Microplate racks are filled from above or from the front, so their two front corners must open. This piece forms one such corner. Origin: plate centre, rack's foot; x outward, y rearward.
- Plates end at x 63.9 and y -42.7. Shut, the corner keeps them in; open, they pass straight out.
- Two arms carry it: faces at x 75.3, M3 threads at y -35.5, z 92 and 643. They swing 5.5 degrees outward about x 83, y 36.
- At both arms the rack's frame fills the space inside x 71.5 from y -41 back, and everything behind y -28.
- Fixed corners end at z 49; the rack ends at z 680.
- A full rack tipped on its face puts 20 N on each corner.
- Wiped with 70% ethanol.
- 720 a year, half of them for left corners.

An angle bent from 1.2 mm stainless 304 does this: one flange stands in front of the plates, and the other screws to the arms and stiffens the strip over the 551 mm between them. It is laser-cut, bent and polished, and bears ethanol without a coating.

The front flange ends at x 58, covering 5.9 mm of the plate. Swung open, that edge stands at x 65.6 and clears the plate by 1.7 mm. With 2 mm more cover it would still catch.

The side flange stops at y -30, 2 mm short of the frame. Sheet and screw head together take 2.9 mm of the 3.8 mm between arm and frame.

The piece is 625 mm long, from 6 mm above the fixed corner to the rack's top. Its holes lie evenly about its middle, so turned end for end it fits the left corner too.

The part in build123d (millimetres):

```python
"""Door. Its middle lies on z = 0, which is 367.5 above the rack's foot."""

from build123d import *

BEND_R = 2
NEST_Y = 43.1
RACK_H = 680
SHEET = 1.2
BAND_Z = (92, 643)
DOOR_X = 58
DOOR_EDGE = -30
ARM_X = 75.3
DOOR_SCREW_Y = -35.5
DOOR_Z = sum(BAND_Z) / 2
DOOR_H = 2 * (RACK_H - DOOR_Z)
CLEAR = {2.5: 2.9, 3: 3.4, 4: 4.5, 5: 5.5, 6: 6.6}
UP = (0, 0, 1)
LEFT = (-1, 0, 0)
RIGHT = (1, 0, 0)
AFT = (0, 1, 0)
UNDER = (Align.CENTER, Align.CENTER, Align.MAX)
CUT = Mode.SUBTRACT
XY = Plane.XY
XZ = Plane.XZ


def at(x, y, z, way=UP):
    """A place on a face that looks along way."""
    return Plane((x, y, z), x_dir=AFT if way[0] else RIGHT, z_dir=way).location


def polygon(corners):
    """An outline; a third number rounds that corner."""
    with BuildSketch() as shape:
        Polygon(*[c[:2] for c in corners], align=None)
        for x, y, r in (c for c in corners if len(c) > 2):
            fillet(shape.vertices().sort_by_distance((x, y, 0))[0], r)
    return shape.sketch


def pad(shape, low, high, mode=Mode.ADD, plane=XY):
    """Extrudes a sketch, or a list of corners, from low to high over the plane."""
    extrude(plane.offset(low) * (polygon(shape) if isinstance(shape, list) else shape), high - low, dir=plane.z_dir, mode=mode)


def drill(places, d, depth):
    with Locations(*places):
        Cylinder(d / 2, depth, align=UNDER, mode=CUT)


DOOR_SEATS = [at(ARM_X - SHEET, DOOR_SCREW_Y, z - DOOR_Z, LEFT) for z in BAND_Z]

y, x, h = -NEST_Y - SHEET, ARM_X - SHEET, DOOR_H / 2
with BuildPart() as door:
    pad([(DOOR_X, y), (ARM_X, y, BEND_R + SHEET), (ARM_X, DOOR_EDGE), (x, DOOR_EDGE), (x, -NEST_Y, BEND_R), (DOOR_X, -NEST_Y)], -h, h)
    for s in (1, -1):
        pad([(DOOR_X, s * (h - 4)), (DOOR_X + 4, s * h), (DOOR_X, s * h)], NEST_Y, -y, CUT, XZ)
    drill(DOOR_SEATS, CLEAR[3], SHEET)

result = door.part
```
